This is the right wing panel of a tailless, hand-thrown aircraft that must trim level, lift 22 N at x = 265 in a pull-out and survive rough landings; 300 are needed a year. With x outward from the centreline, y aft and z up in mm, its chord, control surface included, runs from y = 63 to 324 at the body's side, x = 69, and from y = 362 to 547 at a tip plate, x = 496. It houses a 10 mm sleeve at y = 247, z = 40 out to x = 250, a root lock 26 x 36 x 10 at y = 136, z = 38, a tip fitting 11 x 70 x 8 at y = 435, z = 42, a 5 x 5 spar from (78, 142) to (478, 402) and a 1 x 5 strip from (72, 244) to (480, 463). A control surface swings 25 degrees each way on a line from (69, 292) to (496, 506.5), on four 3 mm pins set 20 deep at 70, 187, 304 and 420 along it. The first 48 mm of that line hold a bearing block fixed to the body and the control surface's drive clip, both with a round nose of 4.5 mm radius about the line.

The spar and sleeve carry the bending, so the panel itself has to hold the shape, spread the load and bounce. I mould it solid in EPP bead foam of 45 g/l.

Without a tail, the section must trim itself. Its trailing edge is reflexed by 1% of chord, and the tip has 2 degrees of washout. The section is about 33 mm thick at the root, which leaves depth for the sleeve and lock.

Sleeve, lock, tip fitting, spar and strip all go in from below. Their grooves and pockets open to the underside with 1.5 degrees of draft, so the mould needs no side cores and the upper skin stays whole.

The rear is cut away to 0.4 mm ahead of the hinge line, but to 5 mm along its first 48.5 mm, which leaves 0.5 mm round the noses of bearing block and clip. The cut widens above and below. A fixed stub, 29 mm wide in span, remains at the tip to back the tip plate. The four hinge holes point forward, across the mould's opening, so they are drilled afterwards, 3.1 mm wide and 20.5 mm deep.

CAD program (FreeCAD, mm):

```python
"""Right wing. The left one is drawn at +x and mirrored, so outward is -x in the result."""

import math
import FreeCAD as App
import Part
from FreeCAD import Vector

DRAFT, BUTT_DRAFT = 1.5, 1  # pockets; faces where pod, wing and winglet butt
GLUE = 0.1
POD_HALF = 69
ROOT_X, TIP_X, CHORD_Z = POD_HALF, 496, 37
ROOT_LE, ROOT_CHORD, TIP_LE, TIP_CHORD = 63, 261, 362, 185
WASHOUT, TIP_THICK = 2, 0.9
FOIL = [(1, 1.9, -1.6), (3.5, 3.7, -2.7), (8, 6.0, -3.4), (15, 8.0, -3.6), (26, 9.0, -3.6), (42, 8.2, -3.4), (60, 6.0, -3.1), (76, 3.7, -2.4), (88, 2.4, -1.4)]
REFLEX = 1  # per cent that the trailing edge stands above the chord, so that the wing trims with its elevons level
EDGE_T = 3.1  # trailing edge, the least that the mould fills
HINGE_ROOT, HINGE_TIP = Vector(ROOT_X, 292, 38), Vector(TIP_X, 506.5, 43.3)
HINGE_GAP = 0.4
ELEVON_END_X = 464.5
END_GAP = 2.5
CLIP_END = 48
BLACK_R = 4.5
BLACK_GAP = 0.5
HINGE_POINTS = (70, 187, 304, 420)
POINT_D = 3
POINT_WING = 20
JOINER_Y = 247
JOINER_Z = 40
JOINER_LONG = 500
SLEEVE_D = 10
SLEEVE_LONG = 181
SPARS = [(Vector(78, 142, 27.9), Vector(478, 402, 32.9), 5), (Vector(72, 244, 29.8), Vector(480, 463, 35.5), 1)]
SPAR_HIGH = 5
LOCK_Y = 136
LOCK_Z = 38.4
LOCK_WIDE = 36
LOCK_HIGH = 10
RETAINER_LONG = 26
TONGUE_PLAY = 0.5
TIP_MOUNT_Y = 435
TIP_MOUNT_Z = 42
TIP_MOUNT = (11, 70, 8)
SWEEP = math.atan2(HINGE_TIP.y - HINGE_ROOT.y, HINGE_TIP.x - HINGE_ROOT.x)


def tan(degrees):
    return math.tan(math.radians(degrees))


ALONG = (HINGE_TIP - HINGE_ROOT).normalize()
AFT = Vector(-math.sin(SWEEP), math.cos(SWEEP), 0)
HINGE = App.Placement(HINGE_ROOT, App.Rotation(ALONG, AFT, ALONG.cross(AFT), "ZXY"))


def on_hinge(s):
    return HINGE_ROOT + ALONG * s


def polar(radius, degrees):
    return radius * math.cos(math.radians(degrees)), radius * math.sin(math.radians(degrees))


def rect(x, y, wide, long):
    a, b = wide / 2, long / 2
    return [(x - a, y - b), (x + a, y - b), (x + a, y + b), (x - a, y + b)]


def outline(points, z, inset=0, radius=0):
    """The wire at height z round counterclockwise points, moved in by inset. Only square corners take a radius."""
    corners = [Vector(x, y, z) for x, y in points]
    ends, arcs = [], []
    for i, corner in enumerate(corners):
        u = (corner - corners[i - 1]).normalize()
        v = (corners(i + 1) if callable(corners) else corners[(i + 1) % len(corners)]) - corner
        v.normalize()
        p = corner + Vector(0, 0, 1).cross(u + v) * (inset / (1 + u.dot(v)))
        if radius:
            centre = p + (v - u) * radius
            start, end = p - u * radius, p + v * radius
            arcs.append(Part.Arc(start, centre + (u - v) * (radius / math.sqrt(2)), end).toShape())
            ends.append((start, end))
        else:
            ends.append((p, p))
    if not radius:
        return Part.makePolygon([p for p, _ in ends] + [ends[0][0]])
    edges = []
    for i, arc in enumerate(arcs):
        edges += [arc, Part.LineSegment(ends[i][1], ends[(i + 1) % len(ends)][0]).toShape()]
    return Part.Wire(edges)


def drafted(points, z_from, z_to, at=App.Placement(), angle=DRAFT, radius=0):
    """A pocket or boss that has the plan's size at z_from and narrows toward z_to."""
    inset = abs(z_to - z_from) * tan(angle)
    near = outline(points, z_from, 0, radius)
    far = outline(points, z_to, inset, radius - inset if radius else 0)
    solid = Part.makeLoft([near, far], True, True)
    return solid.transformed(at.toMatrix())


def tube_groove(at, across, long, deep):
    """A round-topped groove that opens downward: along x of the place, round a tube on that axis."""
    r = (across + GLUE) / 2
    y, z = polar(r, DRAFT)
    foot = y + deep * tan(DRAFT)
    right, left = at + Vector(0, y, z), at + Vector(0, -y, z)
    arc = Part.Arc(right, at + Vector(0, 0, r), left).toShape()
    sides = Part.makePolygon([left, at + Vector(0, -foot, z - deep), at + Vector(0, foot, z - deep), right])
    return Part.Face(Part.Wire([arc, *sides.Edges])).extrude(Vector(long, 0, 0))


def drilled(at, direction, across, deep):
    """A blind hole with its drill point, from the place along the direction."""
    r = across / 2
    hole = Part.makeCylinder(r, deep + 1, at - direction, direction)
    return hole.fuse(Part.makeCone(r, 0, r / tan(59), at + direction * deep, direction))


def wing_point(x, station, height=0):
    """The point at x, station per cent along the chord and height per cent above it."""
    out = (x - ROOT_X) / (TIP_X - ROOT_X)
    root = Vector(ROOT_X, ROOT_LE + ROOT_CHORD * station / 100, CHORD_Z + ROOT_CHORD * height / 100)
    tip = Vector(TIP_X, TIP_LE + TIP_CHORD * station / 100, CHORD_Z + TIP_CHORD * (height * TIP_THICK + station * tan(WASHOUT)) / 100)
    return root + (tip - root) * out


def wing_section(x):
    rows = [(100, REFLEX), *((a, up) for a, up, _ in reversed(FOIL)), (0, 0), *((a, down) for a, _, down in FOIL), (100, REFLEX)]
    steps = [0.0]
    for a, b in zip(rows, rows[1:]):
        steps.append(steps[-1] + math.dist(a, b))
    points = [wing_point(x, *row) for row in rows]
    points[0] = points[0] + Vector(0, 0, EDGE_T / 2)
    points[-1] = points[-1] - Vector(0, 0, EDGE_T / 2)
    curve = Part.BSplineCurve()
    curve.interpolate(Points=points, Parameters=steps)
    return Part.Wire([curve.toShape(), Part.LineSegment(points[-1], points[0]).toShape()])


def wing_loft():
    """The left panel with its elevon, a little over length."""
    return Part.makeLoft([wing_section(ROOT_X - 2), wing_section(TIP_X + 2)], True, True)


def butt_draft(x, out):
    """What is taken off a panel's end at x: it leans in above and below the chord line."""
    nose, tail = wing_point(x, -5), wing_point(x, 105, REFLEX / 2)
    lean = out * 40 * tan(BUTT_DRAFT)
    up = (nose - tail).cross(Vector(1, 0, 0)).normalize()
    plan = [(0, 0), (-lean, 40), (out * 10, 40), (out * 10, -40), (-lean, -40), (0, 0)]
    profile = Part.makePolygon([nose + Vector(a, 0, 0) + up * b for a, b in plan])
    return Part.Face(profile).extrude(tail - nose)


def span_edge(x, t):
    """The place on the hinge line's plane, t aft of it, that lies at x."""
    return (x - HINGE_ROOT.x - AFT.x * t) / ALONG.x, t


def both_ways(points, high):
    """A cut square to the hinge plane that widens above and below it."""
    above, below = (drafted(points, 0, way * high, HINGE, -DRAFT) for way in (1, -1))
    return above.fuse(below)


def wing_body():
    notch, stub = -BLACK_R - BLACK_GAP, ELEVON_END_X + END_GAP
    cut_out = [(-20, notch), (CLIP_END + BLACK_GAP, notch), (CLIP_END + BLACK_GAP, -HINGE_GAP), span_edge(stub, -HINGE_GAP), span_edge(stub, 60), (-20, 60)]
    body = wing_loft()
    body = body.cut(butt_draft(ROOT_X, -1)).cut(butt_draft(TIP_X, 1))
    return body.cut(both_ways(cut_out, 15))


def spar_plane(k):
    """x along the spar (k = 0) or the rear strip from its inner end, on its underside."""
    start, end, _ = SPARS[k]
    along = (end - start).normalize()
    across = Vector(0, 0, 1).cross(along).normalize()
    return App.Placement(start, App.Rotation(along, across, along.cross(across), "ZXY"))


def spar_long(k):
    return round((SPARS[k][1] - SPARS[k][0]).Length)


def spar_groove_plan(k):
    """In the spar's own plane."""
    return rect(spar_long(k) / 2, 0, spar_long(k) + 2, SPARS[k][2] + 0.5)


def wing_rooms():
    """The grooves and pockets in the left panel's underside"""
    retainer_top = LOCK_Z - TONGUE_PLAY / 2 + LOCK_HIGH / 2
    groove = tube_groove(Vector(ROOT_X - 3, JOINER_Y, JOINER_Z), SLEEVE_D, SLEEVE_LONG + 5, 12)
    return [
        groove.common(drafted(rect(0, JOINER_Y, JOINER_LONG + 1.7, 30), 25, 50)),
        drafted(rect(ROOT_X, LOCK_Y, 2 * RETAINER_LONG + 1.2, LOCK_WIDE + 1), 25, retainer_top, radius=2),
        drafted(rect(TIP_X, TIP_MOUNT_Y, 2 * TIP_MOUNT[0] + 1, TIP_MOUNT[1] + 1), 29, TIP_MOUNT_Z + TIP_MOUNT[2] / 2, radius=2),
        *(drafted(spar_groove_plan(k), -2, SPAR_HIGH, spar_plane(k)) for k in (0, 1)),
    ]


def hinge_holes():
    """The holes of the hinge points in the left wing, as places and depth."""
    return [on_hinge(s) for s in HINGE_POINTS], POINT_WING + 0.5


def make_left_wing():
    places, deep = hinge_holes()
    wing = wing_body()
    for room in wing_rooms():
        wing = wing.cut(room)
    for p in places:
        wing = wing.cut(drilled(p, AFT * -1, POINT_D + GLUE, deep))
    return wing


left = make_left_wing()

result = left.mirror(Vector(0, 0, 0), Vector(1, 0, 0))
Part.show(result)
```
